A furnace lid hangs from an Ø80 mm shaft that must rise 150 mm and only then turn 90°, clockwise from above; needed, 60 times a year, is the fixed column part that guides it. In heights above the floor, two bushes, Ø90 x 70 mm, start at 860 and 1265 mm and are greased at mid-length through M10 x 1 nipples, the shaft's radial Ø30 mm pin lies at 1000 mm when the lid rests on its seal, plates welded to a Ø108 mm outside hold the part between 895 and 1305 mm, and above it a 10 mm wiper must fit under a collar at 1347 mm. Each bush pushes sideways with 7.8 kN, the ram can drive the pin upward with 8.4 kN, rubber buffers end the swing, and a swung lid that sinks must be caught, even if the ram draws it down: 4.2 kN of weight and 2.7 kN of pull, together 6.9 kN.

Guide and interlock become one part if the pin runs in an L-shaped slot. I start from S355 tube, 108 mm outside and 84 inside, 485 mm long. The plates are welded on first, since their welds lie over the bush seats. Then it is stress-relieved, and only after that are the Ø90 seats bored, so that they stay round and in line. Between the bushes the bore clears the shaft by 2 mm.

- **Upright leg:** 31.5 mm wide, it gives the pin 0.75 mm on each side, so the lid can't swing until it is raised. Its lower end stays 5.75 mm below the pin, and the lid rests on its seal.
- **Upper edge:** it stops the lift at 150 mm. Above it, 100 mm of full 12 mm wall takes the ram's 8.4 kN.
- **Level leg:** 37.5 mm high, it lets the pin in over the last 7.5 mm of lift. Its lower edge catches a swung lid that sinks. It runs 4.75 mm past the pin at both ends, so the buffers stop the swing.

Two spot-faced M10 x 1 holes lead grease to the bushes.

The model, in build123d:

```python
"""Column sleeve. z = 0 is its lower end, 850 above the floor; the pin points along +Y until the lid swings."""

from build123d import *

LIFT = 150
SWING_WINDOW = 6
SLEEVE_D, SLEEVE_BORE, SLEEVE_Z, SLEEVE_TOP = 108, 84, 850, 1335
BUSH_D, BUSH_H, BUSH_SUNK = 90, 70, 10
BUSH_Z = (SLEEVE_Z + BUSH_SUNK, SLEEVE_TOP - BUSH_H)
GREASE_A = 50
NIPPLE_D = 10
NIPPLE_SEAT = 16
GUIDE_PIN_D = 30
GUIDE_PIN_Z = 1000
SLOT_W = 31.5
SLOT_OVERRUN = 4
SLOT_CORNER = 10
SLOT_LOW, SLOT_HIGH = GUIDE_PIN_Z - SLEEVE_Z - 5, GUIDE_PIN_Z - SLEEVE_Z + LIFT - (SLOT_W - GUIDE_PIN_D) / 2
SEAT_SUNK = 1
UP, DOWN = (Align.CENTER, Align.CENTER, Align.MIN), (Align.CENTER, Align.CENTER, Align.MAX)
CUT = Mode.SUBTRACT


def at(z, azimuth=0, r=0, side=0):
    """A place round the sleeve's axis, with x pointing outward."""
    return Rot(0, 0, azimuth) * Pos(r, side, z)


def outward(z, azimuth, r, side=0):
    """The same, with z pointing outward and x down."""
    return at(z, azimuth, r, side) * Rot(0, 90, 0)


def ring(outer, inner, height):
    with BuildPart() as piece:
        with BuildSketch():
            Circle(outer)
            if inner:
                Circle(inner, mode=CUT)
        extrude(amount=height)
    return piece.part


height = SLEEVE_TOP - SLEEVE_Z
with BuildPart() as sleeve:
    add(ring(SLEEVE_D / 2, SLEEVE_BORE / 2, height))
    Cylinder(BUSH_D / 2, BUSH_H + BUSH_SUNK, align=UP, mode=CUT)
    with Locations((0, 0, height)):
        Cylinder(BUSH_D / 2, BUSH_H, align=DOWN, mode=CUT)
    with BuildSketch(Plane.XZ):  # an L slot: the lid swings only when raised, and sinks only over the mouth
        with Locations((0, (SLOT_LOW + SLOT_HIGH) / 2)):
            SlotCenterToCenter(SLOT_HIGH - SLOT_LOW, SLOT_W, rotation=90)
    extrude(amount=-SLEEVE_D, mode=CUT)
    for plane, depth in ((Plane.XZ, -SLEEVE_D), (Plane.YZ, SLEEVE_D)):  # its level leg runs on past both buffers
        with BuildSketch(plane):
            with Locations((-SLOT_W / 2 - SLOT_OVERRUN, SLOT_HIGH - SWING_WINDOW / 2)):
                RectangleRounded(SLEEVE_D, SLOT_W + SWING_WINDOW, SLOT_CORNER, align=(Align.MIN, Align.CENTER))
        extrude(amount=depth, mode=CUT)
    with Locations(*[outward(z + BUSH_H / 2 - SLEEVE_Z, GREASE_A, SLEEVE_D / 2) for z in BUSH_Z]):
        Cylinder(NIPPLE_SEAT / 2, SEAT_SUNK, align=DOWN, mode=CUT)
        Cylinder(NIPPLE_D / 2, SLEEVE_D / 2, align=DOWN, mode=CUT)  # M10x1 for a grease nipple

result = sleeve.part
```
